- Guides two cable bundles, 26 and 34 mm thick, side by side into the end of an upright steel tube in a robot's hollow waist. One sits at each end of the tube.
- Datum: the tube's axis and the flat seat at its end.
- The tube's bore is 72 mm. At the lower end the seat is a flange 132 mm across. At the upper end the seat belongs to the turning part, lies 2 mm beyond the tube's end, and has a 100 mm opening.
- Both seats have two M6 tapped holes, 58 mm from the axis on opposite sides. On the lower one, four screw heads of 10 mm also stand 58 mm from the axis, at 45° to those holes.
- Motion: the upper one turns ±180° about the tube; the bundles twist and rub.
- Some grease and dust, 5 to 40 °C. 400 a year.

The bundles need 26 + 34 = 60 mm side by side, so the bore is 65 mm. The mouth curves outward at a radius of 13 mm, and a twisting bundle never bears on a sharp edge.

A sleeve 70 mm across and 20 mm long reaches into the tube. With 1 mm of room all round, the upper one can turn inside the fixed tube while still covering its rim. The flared collar is 94 mm across and stays 6 mm inside the ring of screw heads.

Two ears, 7 mm thick and 36 mm wide, take the M6 screws. They leave space for wide washers, which keep the heads from sinking into the plastic.

PA12 is tough and slides well on cable sheaths. At 400 a year I print it from powder, without a mould, and tumble it smooth. One shape serves both ends.

The part in CadQuery (millimetres):

```python
"""Bell mouth."""

import cadquery as cq

CLEARANCE = {3: 3.4, 4: 4.5, 5: 5.5, 6: 6.6, 8: 9, 10: 11, 12: 13.5, 16: 17.5, 20: 22}
GUARD_BOLTS_PCD = 116
GUARD_RIM = 132
MOUTH_BORE, MOUTH_R, MOUTH_HEIGHT, MOUTH_SLEEVE, MOUTH_GRIP = 65, 13, 14, (70, 20), 7  # a bell mouth lines each end of the guard tube; the upper one turns with the turret
MOUTH_SCREWS = [(side * GUARD_BOLTS_PCD / 2, 0) for side in (-1, 1)]

bore, rim, (neck, length) = MOUTH_BORE / 2, MOUTH_BORE / 2 + MOUTH_R + 1.5, MOUTH_SLEEVE

bell = (
    cq.Workplane("XZ")
    .moveTo(neck / 2, -length)
    .lineTo(neck / 2, 0)
    .lineTo(rim, 0)
    .lineTo(rim, MOUTH_HEIGHT - 1)
    .tangentArcPoint((-1, 1))
    .lineTo(bore + MOUTH_R, MOUTH_HEIGHT)
    .tangentArcPoint((-MOUTH_R, -MOUTH_R))
    .lineTo(bore, 2 - length)
    .tangentArcPoint((2, -2))
    .close()
    .revolve(360, (0, 0), (0, 1))
)

mouth = (
    cq.Workplane("XY")
    .slot2D(GUARD_RIM + 4, 36)
    .extrude(MOUTH_GRIP)
    .cut(cq.Workplane("XY").circle(neck / 2).extrude(MOUTH_GRIP))
    .union(bell)
    .pushPoints(MOUTH_SCREWS)
    .circle(CLEARANCE[6] / 2)
    .cutThruAll()
)

result = mouth
```
